This plate is the frame of a small servo-driven claw and sets the distance between its two geared jaws. Measure from the claw's centre line at the height of the jaw axes, x across and y toward the wrist: a 20 mm disc on the servo's shaft turns through the plate at (-13.4, 0), and a self-clinching M4 stud for the other jaw, pressed into a 4 mm hole, stands at (14.4, 0). Four M3 screws hold the servo behind it at x = -27.4 and 21.1, y = ±5; the servo's length varies by a few tenths, yet its shaft must stay in place against up to 78 N of gear force. A wrist bracket lies behind the plate on M3 screws at (±19.5, 20.5), the jaws' arms sweep 2 mm in front, and the claw may be 70 mm wide. The fingers hang behind the arms, with no gap to the plane of the plate's front, so they must swing past outside its lower edge; fully open, one can come within 2 mm of the lower corner at x = -30.2. We need 10,000 a year for dry indoor use.

Everything mates on the plate's two faces, so a flat blank does the job: 2 mm aluminium 6061-T6, stamped and anodised.

The gear distance decides the holes. The two servo screws next to the shaft get 3.1 mm holes, placed within 0.1 mm. The far two get slots with 0.6 mm of extra length, so a long or short servo cannot push the shaft sideways. A 21 mm window leaves 0.5 mm round the disc.

The side edge stands at x = -30.2, which leaves 30.2 - 27.4 - 1.55 = 1.25 mm of metal beside the locating holes. That is less than the sheet's thickness and too thin for a punch, so these holes are drilled in a jig that locates on the stud's hole.

Two ears, 13.1 mm wide, reach up to the bracket's screws. The overall width is 59.7 mm. Three spare M3 holes complete the plate; they leave only 1.3 to 1.4 mm of metal at the edge and are drilled in the same jig.

The model, in build123d:

```python
"""Base plate."""

from build123d import *

SHEET = 2
M3_HOLE = 3.2
EDGE_R = 1  # on the plain corners of a blank
DRIVEN_X = -13.4  # servo shaft, from the wrist's centre line
MODULE = 2.5
WHEEL_TEETH = 11
CENTRES = MODULE * WHEEL_TEETH + 0.3  # 1.1 degrees of backlash; 0.2 to 1.9 over the 0.28 that all fits between the axes allow
IDLER_X = DRIVEN_X + CENTRES
EAR_IN, EAR_OUT, EAR_TOP, EAR_R = 12.6, 25.7, 25, 2
WINDOW_Y, WINDOW_R = 16, 3
DRIVEN_SIDE, IDLER_SIDE = -30.2, 29.5
DRIVEN_SHOULDER, IDLER_SHOULDER = (19.8, 11.5), (17.4, 9)  # each side widens between these heights
SIDE_END_Y, SIDE_END_R = -6.8, 2.8
NOSE_X, NOSE_Y = 7.1, -17.5
CORNER_HOLES = [(side * 19.5, 20.5) for side in (-1, 1)]
NOSE_HOLES = [(side * 4.4, -14.5) for side in (-1, 1)]
SIDE_HOLE = (-26.5, 12.3)
HORN_WINDOW_D = 21  # the horn passes through it
LOCATING_HOLE = 3.1  # for the two servo screws next to the shaft, which set the gears' centre distance
SERVO_SLOT = 0.6  # the far two stand in slots, which take up the scatter of the servo's length
SERVO_L = 40.7
SERVO_AXIS = 10.1  # from the near end of the case
SERVO_MID = SERVO_L / 2 - SERVO_AXIS
SERVO_HOLES = [(SERVO_MID + end * 48.5 / 2, side * 10 / 2) for end in (-1, 1) for side in (-1, 1)]
M4 = 4
BASE_SERVO_HOLES = [(DRIVEN_X + x, y) for x, y in SERVO_HOLES]
NEAR_EAR, FAR_EAR = BASE_SERVO_HOLES[:2], BASE_SERVO_HOLES[2:]


def vertices_at(sketch, *points):
    return [sketch.vertices().sort_by_distance((x, y, 0))[0] for x, y in points]


def rounded_polygon(corners):
    """An outline through (x, y, radius) corners."""
    with BuildSketch(mode=Mode.PRIVATE) as shape:
        with BuildLine():
            Polyline([corner[:2] for corner in corners], close=True)
        make_face()
        for x, y, radius in corners:
            if radius:
                fillet(vertices_at(shape, (x, y)), radius)
    return shape.sketch


outline = rounded_polygon([
    (NOSE_X, NOSE_Y, EDGE_R), (IDLER_SIDE, SIDE_END_Y, SIDE_END_R), (IDLER_SIDE, IDLER_SHOULDER[1], EDGE_R), (EAR_OUT, IDLER_SHOULDER[0], EDGE_R),
    (EAR_OUT, EAR_TOP, EAR_R), (EAR_IN, EAR_TOP, EAR_R), (EAR_IN, WINDOW_Y, WINDOW_R),
    (-EAR_IN, WINDOW_Y, WINDOW_R), (-EAR_IN, EAR_TOP, EAR_R), (-EAR_OUT, EAR_TOP, EAR_R),
    (-EAR_OUT, DRIVEN_SHOULDER[0], EDGE_R), (DRIVEN_SIDE, DRIVEN_SHOULDER[1], EDGE_R), (DRIVEN_SIDE, SIDE_END_Y, SIDE_END_R), (-NOSE_X, NOSE_Y, EDGE_R)])
with BuildPart() as base:
    extrude(outline, SHEET, dir=(0, 0, 1))
    with Locations((DRIVEN_X, 0)):
        Hole(HORN_WINDOW_D / 2)
    with Locations((IDLER_X, 0)):
        Hole(M4 / 2)
    with Locations(*NEAR_EAR):
        Hole(LOCATING_HOLE / 2)
    with Locations(*CORNER_HOLES, *NOSE_HOLES, SIDE_HOLE):
        Hole(M3_HOLE / 2)
    with BuildSketch():
        with Locations(*FAR_EAR):
            SlotCenterToCenter(SERVO_SLOT, M3_HOLE)
    extrude(amount=SHEET, mode=Mode.SUBTRACT)

result = base.part
```
